The front half of a 170 g push-along robot's base meets the rear half in the wheel axle's upright plane; four 2.2 mm tapping screws sit 23.3 mm either side, 55.3 mm above the play floor, and 22.5 mm either side, 11.5 mm up. It clears 44 mm wheels (2.5 mm axle 22 mm up, inner faces 34 mm out), holds two 15 mm rollers (2.4 mm stubs, 7.6 mm over the ends, 22.5 mm out, 39 mm ahead, 7.5 mm up) against a 67 N forward pull, each shut in from behind by a separate keeper that slides along the floor from the seam (7.8 mm wide at its tip, 8.5 mm at the seam), and takes a 3.4 mm gearbox peg (52.5 mm up, shoulder 28.3 mm ahead) and half an 11 × 5.4 × 5 mm switch (left hip, 64.6 mm up, face 27.2 mm out, with a 3 mm knob that slides 2.5 mm fore and aft through the side). A turning waist hub, 19.4 mm across, rests on it by a 30 mm ring, 71.3 mm up, with hold-down catches topping out at 64.6 mm and reaching 13 mm from its axis; 100,000 a year, unpainted, from moulds without slides.

One ABS moulding does all these jobs, because every opening either lies in the seam or faces the mould's line. The walls are 1.05 mm, and the armour is relief, since there is no paint.

The rollers come up through slots in the floor, 2.7 mm behind their seats, and slide forward. Ahead of each seat the slot narrows to 1.4 mm, so a 2.4 mm stub pulled forward meets a lip of 0.5 mm above and below. A keeper then slides in along each slot and stands 0.15 mm behind the stubs, so they can't go back and drop out.

The hub turns in a 19.6 mm opening, half of it in this piece. A 1.1 mm shelf lies 0.3 mm above the catches at the seam; its draft leaves 0.16 mm where they reach furthest ahead. Three webs box it to the deck, so a push on the upper body loads a box and not a thin plate.

The wheel walls stand 33 mm out, 1 mm inside the tyres at the seam and, with draft, 0.77 mm at the tyres' front. The gearbox peg enters a 3.5 mm tube, and ribs close round the switch. Screw posts start 10 mm ahead of the seam, and ribs tie them to the side walls.

The part in build123d (millimetres):

```python
"""Base front: x to the robot's left from its middle, y up from the play floor, z ahead from the seam (the parting)."""

import math
from functools import cache
from build123d import *

def both(half):
    """An outline from its half at +x."""
    return [*half, *((-x, *rest) for x, *rest in reversed(half) if x)]


def flip(points, hand=-1):
    return [(hand * x, *rest) for x, *rest in points]


def rect(x0, x1, y0, y1, r=0):
    return [(x0, y0, r), (x1, y0, r), (x1, y1, r), (x0, y1, r)]


def slope(angle):
    return math.tan(math.radians(angle))


wall = 1.1
light_wall = 1.05
rib = 0.95
draft, shut_draft, rib_draft = 1, 2.5, 0.6
reach = 46  # ribs and bosses run this far from the parting, and end in the wall
lip_width, lip_height, lip_play = 0.5, 0.8, 0.1
engrave, blend = 0.3, 0.5
play = 0.1
end_play = 0.15  # round the switch's knob
lead = 0.3  # lead-in chamfers
pilot_d = 1.7
post_d = 4.3
axle_height = 22
axle_d = 2.5
roller_d = 15
roller_width = 3.2
roller_x = 22.5
roller_ahead = 39
stub_d, stub_span, stub_mouth, roller_room = 2.4, 7.6, 3, 0.4
fork_half = stub_span / 2 + 0.2
stub_throat, stub_shift = 1.4, 2.7  # the slot narrows ahead of the stubs; they come in from below, this far behind their seat
keeper_draft = 0.5
base_bottom, hip_top, base_top = 4, 63, 71
fender_r, fender_x, wheel_wall_x = 26.5, 39, 33
fender_top = axle_height + fender_r
drum_r, lug_x = 25, 29
fender_side = [(base_bottom, fender_r), (fender_top, fender_r, fender_r), (fender_top, 0)]
fender = dict(front=both([(fender_x, base_bottom), (fender_x, fender_top + 1)]), side=fender_side, lean=shut_draft, sharp=True)
drum = dict(front=both([(26, 56), (26, base_top)]), plan=both([(drum_r, 0), (drum_r, drum_r, drum_r)]), lean=shut_draft)
lugs = dict(front=both([(lug_x, 56), (lug_x, base_top)]), plan=both([(lug_x, 6), (26.5, 8.5)]), lean=shut_draft)
hip_corner, hip_front, louvre_outer, louvre_inner = (31.5, 20), (23.5, 25), (24, 28.5), (11, 32.5)
hip_edge = [(31.5, 54), (29.5, 56), (29.5, hip_top)]
hips = dict(front=both([(26, 39), (31.5, 42), *hip_edge]), plan=both([hip_corner, hip_front]))
base_rim = both([
    (wheel_wall_x, base_bottom), (wheel_wall_x, fender_top), (31.5, fender_top), *hip_edge, (lug_x, hip_top), (lug_x, base_top),
])
buckle_z, knee_z, crotch_z = 35, 38, 33
louvres = dict(front=both([(24, 41), (24, 63.5)]), plan=both([louvre_outer, louvre_inner]), side=[(42, 30), (49, 33, 6), (64, 33)])
codpiece = dict(front=both([(11.5, 40.5), (12, 63.7)]), plan=both([(12, 33.5), (11, buckle_z)]), side=[(40, 33), (45, 35.5, 4), (64, 35.5)])
thighs = dict(
    front=both([(23, 27), (26, 29.5), (26, 47)]),
    plan=both([(26, 30), (21, 38.5), (9, 39), (3, crotch_z)]),
    side=[(27, 33), (31.3, 38.7), (41.4, 37.5), (46.5, 26.5)],
)
shins = dict(front=both([(22, 10), (22, 35)]), plan=both([(22, 31), (20, 35), (9.5, 35.5), (3, crotch_z - 0.2)]))
lame_plan = both([(26, 29), (20.5, 37.7), (9.5, 38.2), (3.2, 34.2), (2.8, 32)])
lames = [
    dict(front=both([(3, 24.3), (9.5, 25.3), (21.5, 25.3), (25.5, 28), (25.5, 30)]), plan=lame_plan, side=[(24, 36), (29, 38)], sharp=True),
    dict(front=both([(3, 20.3), (9.5, 21.3), (22.5, 21.3), (22.3, 26.8)]), plan=lame_plan, side=[(20, 37.5), (27, 35.4)], sharp=True),
    dict(front=both([(3, 16), (21, 16), (23.3, 19), (23.3, 22.8)]), plan=lame_plan, side=[(16, 36.5), (19.5, 37), (23, 35.5)], sharp=True),
]
behind_lames = dict(front=rect(3.5, 21.5, 16, 30), plan=lame_plan, side=[(16, 36.4), (20.5, 36.9), (25.3, 35.9), (29, 37.8)])
feet = dict(
    front=both([(32.5, base_bottom), (32.5, 19)]),
    plan=both([(32.5, 25), (29.3, 43.5), (7, 43.5, 9), (3, 34.5)]),
    side=[(4, 41.5), (8.7, 43), (16.6, 37.5), (18.2, 25)],
)
fender_panel = [(23, 23), (35.3, 23), (35.3, 31), (28.5, 41), (23, 41)]
fender_ledge, fender_wedge = rect(23, 32, 23.8, 24.8), [(26.5, 35), (31, 35), (27.8, 40), (26.5, 40)]
drum_block, drum_window = rect(-4.8, 4.8, 62, 69.7), rect(-4, 4, 64, 69)
scallop_x, scallop_y, scallop_d = 20.5, 72.3, 7
louvre_ribs, louvre_half = [(16.3, 22.3, 59.8), (14.5, 22.3, 55.8), (12, 22.3, 51.8)], 1.1
hip_studs = [(26.2, 59.7, 2.8), (27.4, 50, 4.4)]
buckle, buckle_frame = rect(-6.5, 6.5, 53, 62.5), rect(7.7, 10.6, 41.5, 62.5)
buckle_diamond, hip_oval = both([(0, 54), (2.6, 58), (0, 62)]), rect(2.4, 7.5, 41, 49.5, 2.5)
buckle_slot = rect(3.9, 4.9, 58, 60.6, 0.4)
knee = rect(11, 19, 32.7, 40.7)
leg_strips = [
    both([(2.9, 29.5), (2.5, 40.5)]),
    both([(0, 20), (3.8, 23.8), (2.8, 24.5), (2.8, 29)]),
    both([(0, 10.7), (2.4, 13), (2.4, 17), (2.8, 18), (0.8, 19)]),
]
strip_relief = (1, 1.6, 2.3)
leg_chevrons = [both([(0, 21.2), (2.7, 23.9), (2.3, 24.3), (0, 22)]), both([(0, 12.2), (2.1, 14.2), (2.1, 15), (0, 13)])]
base_screws = [(23.3, 55.3, 24.5), (roller_x, 11.5, 28)]  # x, height, depth of the front wall there
base_joint = 10  # the screw bosses meet this far ahead of the parting
switch_y, switch_x, switch_length, switch_width, switch_depth = 64.6, 27.2, 11, 5.4, 5
pin_size = 3
pin_travel = 2.5
case_pegs = [(-15, 10.5, -1), (28.3, 52.5, 1)]  # shoulder, height, way
case_peg_d, case_peg_length = 3.4, 2.6
tower_r = 9.7
thrust_r, thrust_top = 14.6, 71.3  # the waist hub stands on a ring
catch_top = 64.6
shelf_y, shelf_half, shelf_web_x = catch_top + 0.3, 13, 12


def outline(points, inset=0):
    """A face through corners (x, y) or (x, y, radius), with every edge moved inward by inset."""
    corners = [Vector(p[0], p[1]) for p in points]
    around = list(zip(corners[-1:] + corners, corners, corners[1:] + corners[:1]))
    if sum(a.cross(b).Z for a, b, _ in around) < 0:
        return outline(points[::-1], inset)
    turns = []
    for (a, b, c), point in zip(around, points):
        into, out = (b - a).normalized(), (c - b).normalized()
        inward = Vector(0, 0, 1).cross(into + out)
        corner = b + inward * (inset / (1 + into.dot(out)))
        bend = math.atan2(into.cross(out).Z, into.dot(out))
        r = max(point[2] - inset * math.copysign(1, bend), 0) if point[2:] and point[2] else 0
        leg, rise = r * math.tan(abs(bend) / 2), r / math.cos(bend / 2) - r
        turns.append((corner - into * leg, corner + inward.normalized() * math.copysign(rise, bend), corner + out * leg))
    edges = []
    for (start, middle, end), following in zip(turns, turns[1:] + turns[:1]):
        if (end - start).length > 1e-6:
            edges.append(Edge.make_three_point_arc(start, middle, end))
        if (following[0] - end).length > 1e-6:
            edges.append(Edge.make_line(end, following[0]))
    return Face(Wire(edges))


def prism(points, z0, z1, lean=0, inset=0):
    """The outline at z0, drawn to z1; it narrows on the way by the angle lean, or widens if that is negative."""
    if lean < 0:
        return prism(points, z1, z0, -lean, inset + abs(z1 - z0) * slope(lean))
    with BuildPart() as drawn:
        extrude(outline(points, inset), amount=abs(z1 - z0), taper=lean)
    return (drawn.part if z1 > z0 else drawn.part.mirror(Plane.XY)).moved(Pos(0, 0, z0))


def rod(x, y, z0, z1, d, lean=0):
    """A round feature along z, d across at z0."""
    start, length = Plane((x, y, z0), z_dir=(0, 0, z1 - z0)), abs(z1 - z0)
    return Solid.make_cone(d / 2, d / 2 - length * slope(lean), length, start) if lean else Solid.make_cylinder(d / 2, length, start)


def upright(profile):
    """A body of revolution about z from its outline (radius, z)."""
    with BuildPart() as body:
        revolve(Plane.XZ * outline(profile), Axis.Z)
    return body.part


def closed(contour):
    """A side or plan contour, run on past both ends and closed behind the parting plane."""
    first, last = (Vector(a[:2]) + (Vector(a[:2]) - Vector(b[:2])).normalized() * 1.5 for a, b in (contour[:2], contour[:-3:-1]))
    return [(first.X, -5), (first.X, first.Y), *contour[1:-1], (last.X, last.Y), (last.X, -5)]


def block(views, inset=0):
    """A block of armour: its front view drawn out with draft, trimmed to its side and plan views."""
    contours = [(plane, views[name]) for name, plane in (("side", Plane.YZ), ("plan", Plane.XZ)) if name in views]
    depth = min(max(p[1] for p in contour) for _, contour in contours) + 2
    with BuildPart() as body:
        extrude(outline(views["front"], inset), amount=depth, taper=views.get("lean", draft))
        for plane, contour in contours:
            extrude(plane.offset(-200) * outline(closed(contour), inset), amount=400, dir=plane.z_dir, mode=Mode.INTERSECT)
        if not inset and not views.get("sharp"):
            fillet(body.edges().filter_by_position(Axis.Z, 0.1, reach), blend)
    return body.part


def paired(*features):
    """Features and their mirror images across the middle."""
    return [*features, *(feature.mirror(Plane.YZ) for feature in features)]


def raised(points, z, crown):
    """Relief with this outline at depth z, whose top follows the body crown."""
    return prism(points, 0, z + 4, rib_draft, -z * slope(rib_draft)) & crown


def sunk(points, floor):
    """A recess with this outline, down to the body floor."""
    return prism(points, 1, reach, -rib_draft, 0.1) - floor


def web(x0, x1, y0, y1, z0):
    """An inner rib from its edge at z0 to the wall."""
    return prism(rect(x0, x1, y0, y1), z0, reach, -rib_draft)


def sideways(points, x0, x1):
    """A side view (y, z), drawn along x."""
    with BuildPart() as drawn:
        extrude(Plane.YZ.offset(x0) * outline(points), amount=x1 - x0, dir=(1, 0, 0))
    return drawn.part


def post(x, y, z0, d=post_d):
    return rod(x, y, z0, reach, d, -rib_draft)


def pilot(x, y, z0, z1):
    r = pilot_d / 2
    return upright([(0, z0), (r + lead, z0), (r, z0 + lead), (r - (z1 - z0) * slope(rib_draft), z1), (0, z1)]).moved(Pos(x, y))


def rebate(rim):
    return prism(rim, 0, lip_height + lip_play, inset=wall - lip_width - lip_play)


def across(x0, x1, y, d, z=0):
    """A cylinder along x."""
    return Solid.make_cylinder(d / 2, x1 - x0, Plane((x0, y, z), z_dir=(1, 0, 0)))


def along(y0, y1, x, d, z=0):
    """A cylinder along y."""
    return Solid.make_cylinder(d / 2, y1 - y0, Plane((x, y0, z), z_dir=(0, 1, 0)))


def hollow(blocks, inset=wall):
    with BuildPart() as room:
        add([block(views, inset) for views in blocks])
    return room.part


def base_bosses():
    return [(hand * x, y, depth) for x, y, depth in base_screws for hand in (1, -1)]


def base_tie(x, y, z):
    """A rib from a screw boss to the side wall."""
    return web(x, wheel_wall_x, y - wall / 2, y + wall / 2, z)


def hood(inset=0):
    with BuildPart() as body:
        add(block(fender, inset))
        fillet(
            [e for e in body.edges() if abs(e.center().X) > wheel_wall_x and e.center().Z > 1 and e.center().Y > base_bottom + 2],
            blend + engrave,
        )
    return body.part


def wheel_wells(t):
    """The room under each fender, open to the side and below."""
    arch = [(-5, fender_r), *fender_side[1:]]
    return paired(
        prism(
            rect(wheel_wall_x, fender_x + 5, -5, fender_top + 5), 0, reach, rib_draft,
        ) & block(dict(front=rect(0, 60, -9, 60), side=arch), t)
    )


def roller_pocket(grown=0):
    """The roller's room, or grown the walls round it, whose roof runs up into the top of the foot."""
    half, z = roller_width / 2 + roller_room, roller_ahead - roller_d / 2 - stub_shift - roller_room
    return prism(rect(roller_x - half, roller_x + half, -3, roller_d + roller_room + grown), z - grown, reach, -rib_draft, -grown)


def stub_window():
    """The mouth of the stubs' slot in the toe; its throat is narrower than the stubs."""
    y, z = roller_d / 2, roller_ahead + stub_d / 2
    half = [(stub_throat / 2 - 0.05, z - 0.8), (stub_throat / 2, z + 0.6), (stub_mouth / 2, z + 1.6), (stub_mouth / 2 + 0.1, reach)]
    return sideways([(y + v, depth) for v, depth in both(half)], roller_x - fork_half, roller_x + fork_half)


def stub_way():
    """The stubs' seat, open to the rear, and the slot in the floor through which they and their keeper come."""
    y, r, z = roller_d / 2, stub_d / 2 + play, roller_ahead
    seat_half = [(r, z - r), (r, z + r, r - 0.05)]
    return [
        sideways([(y + v, *rest) for v, *rest in both(seat_half)], roller_x - fork_half, roller_x + fork_half),
        prism(rect(roller_x - fork_half, roller_x + fork_half, 0, y + r), z - stub_d / 2, 0, -keeper_draft),
    ]


def waist_shelf():
    """A shelf under the deck, boxed to it by webs: the waist hub turns in both, and its catches run under the shelf."""
    webs = [web(x - wall / 2, x + wall / 2, shelf_y + 0.5, base_top, 0) for x in (-shelf_web_x, 0, shelf_web_x)]
    return [web(-shelf_half, shelf_half, shelf_y, shelf_y + wall, 0), *webs]


@cache
def base_skin():
    """The outside that both halves of the base have in common."""
    with BuildPart() as skin:
        add([hood(), block(drum), block(lugs), block(hips)])
        add(along(base_top - 1, thrust_top, 0, 2 * (thrust_r + rib + 0.5)) & prism(rect(-20, 20, 60, 80), 0, 20))
        add(paired(rod(scallop_x, scallop_y, 8, reach, scallop_d, -draft) - block(drum, engrave)), mode=Mode.SUBTRACT)
    return skin.part


def base_room(t):
    with BuildPart() as room:
        add(block(fender, t))
        extrude(outline(rect(-wheel_wall_x, wheel_wall_x, -5, 60), t), amount=reach, taper=rib_draft, mode=Mode.INTERSECT)
        add(hollow([drum, lugs, hips], t))
        behind_scallop = rod(scallop_x, scallop_y, 7, reach, scallop_d + 2 * t, -draft) - block(drum, t + engrave)
        add(waist_shelf() + paired(behind_scallop), mode=Mode.SUBTRACT)
    return room.part


def slanted_face(inner, outer):
    """The upright plane through two corners of a plan view, with its origin on the middle of the robot."""
    rise = (outer[1] - inner[1]) / (outer[0] - inner[0])
    return Plane((0, 0, inner[1] - rise * inner[0]), x_dir=(1, 0, rise), z_dir=(-rise, 0, 1))


@cache
def base_front_skin():
    louvre_face, hip_face = slanted_face(louvre_inner, louvre_outer), slanted_face(hip_front, hip_corner)
    ribs = [rect(x0 / louvre_face.x_dir.X, x1 / louvre_face.x_dir.X, y - louvre_half, y + louvre_half, 1) for x0, x1, y in louvre_ribs]
    with BuildPart() as skin:
        add(base_skin())
        add(paired(raised(fender_panel, fender_r, block(fender, -0.6))))
        add(paired(raised(fender_ledge, fender_r, block(fender, -1.1)), raised(fender_wedge, 20, block(fender, -1.1))))
        add(raised(drum_block, drum_r, block(drum, -1.2)))
        add(sunk(drum_window, block(drum, -0.6)), mode=Mode.SUBTRACT)
        add([block(views) for views in (louvres, codpiece, thighs, shins, feet, *lames)])
        add(paired(*(louvre_face * prism(points, -0.2, 0.8, 30) for points in ribs)))
        add(paired(*(hip_face * rod(x / hip_face.x_dir.X, y, -0.2, 0.7, d + 0.6, 35) for x, y, d in hip_studs)))
        add([prism(buckle, buckle_z, buckle_z + 1, 20), prism(buckle_diamond, buckle_z + 1, buckle_z + 2, 45)])
        add(paired(raised(buckle_frame, buckle_z, block(codpiece, -0.7)), raised(hip_oval, buckle_z, block(codpiece, -1))))
        add(paired(prism(knee, knee_z - 0.6, knee_z + 0.9, 20), prism(knee, knee_z + 0.9, knee_z + 1.5, 40, 1.2)))
        add([prism(strip, crotch_z - 0.5, crotch_z + proud, 12) for strip, proud in zip(leg_strips, strip_relief)])
        for line, proud in zip(leg_chevrons, strip_relief[1:]):
            add(prism(line, crotch_z + proud, crotch_z + proud - engrave), mode=Mode.SUBTRACT)
        add(paired(prism(buckle_slot, buckle_z + 1, buckle_z + 0.6)), mode=Mode.SUBTRACT)
        add(paired(roller_pocket()), mode=Mode.SUBTRACT)
        add(paired(stub_window()), mode=Mode.SUBTRACT)
    return skin.part


def switch_cradle():
    """Ribs that hold the slide switch behind the wall of the left hip; past its ends the lowest one joins the hip's top."""
    x0, y0, y1 = switch_x - switch_depth - 0.05, switch_y - switch_width / 2 - 0.05, switch_y + switch_width / 2 + 0.05
    z = switch_length / 2 + 0.05
    inner, under, over, edge = x0 - wall, y0 - wall, y1 + wall, z - 1.5
    return [
        web(inner, lug_x, under, y0, edge), web(inner, lug_x, y1, over, edge), web(inner, x0, under, over, edge),
        web(inner, lug_x, switch_y - 0.6, switch_y + 0.6, z), web(inner, lug_x, under, y0 + wall, z),
    ]


def waist_opening():
    return along(shelf_y - 1, base_top + 2, 0, 2 * (tower_r + play))


def base_notches(hand):
    """Openings in the seam for the axle, the waist hub and the switch's knob."""
    half = pin_size / 2 + end_play
    slot = prism(flip(rect(switch_x, lug_x + 2, switch_y - half, switch_y + half), hand), -2, half + pin_travel / 2)
    return [across(-fender_x, fender_x, axle_height, axle_d + 0.8), waist_opening(), slot]


def case_socket(shoulder, y, top):
    """A tube for one of the gearbox's pegs, and its bore."""
    r, z = (case_peg_d + play) / 2, abs(shoulder) + 0.05
    return post(0, y, z, 2 * (r + 1)), upright([
        (0, z), (r + lead, z), (r, z + lead), (r, z + case_peg_length), (r - 0.2, top), (0, top),
    ]).moved(Pos(0, y))


tube, tube_bore = case_socket(*case_pegs[1][:2], buckle_z - light_wall)
fork = web(roller_x - fork_half - light_wall, roller_x + fork_half + light_wall, 0, base_screws[1][1], roller_ahead - stub_d)
with BuildPart() as room:
    add([base_room(light_wall), hollow([louvres, codpiece, thighs, shins, feet], light_wall), *paired(block(behind_lames, light_wall))])
    add(paired(prism(knee, drum_r, knee_z + 1.4 - light_wall, draft, 1.6)))
    add(paired(roller_pocket(light_wall), fork), mode=Mode.SUBTRACT)
    add([post(x, y, base_joint) for x, y, _ in base_bosses()] + [tube], mode=Mode.SUBTRACT)
    add(paired(*(base_tie(x, y, depth - 6) for x, y, depth in base_screws)), mode=Mode.SUBTRACT)
    add(switch_cradle(), mode=Mode.SUBTRACT)
with BuildPart() as shell:
    add(base_front_skin())
    add([room.part, *wheel_wells(light_wall)], mode=Mode.SUBTRACT)
    add(rebate(base_rim), mode=Mode.SUBTRACT)
    add([pilot(x, y, base_joint, depth - 1.5) for x, y, depth in base_bosses()], mode=Mode.SUBTRACT)
    add([tube_bore, *base_notches(1)], mode=Mode.SUBTRACT)
    add(paired(*stub_way()), mode=Mode.SUBTRACT)

result = shell.part
```
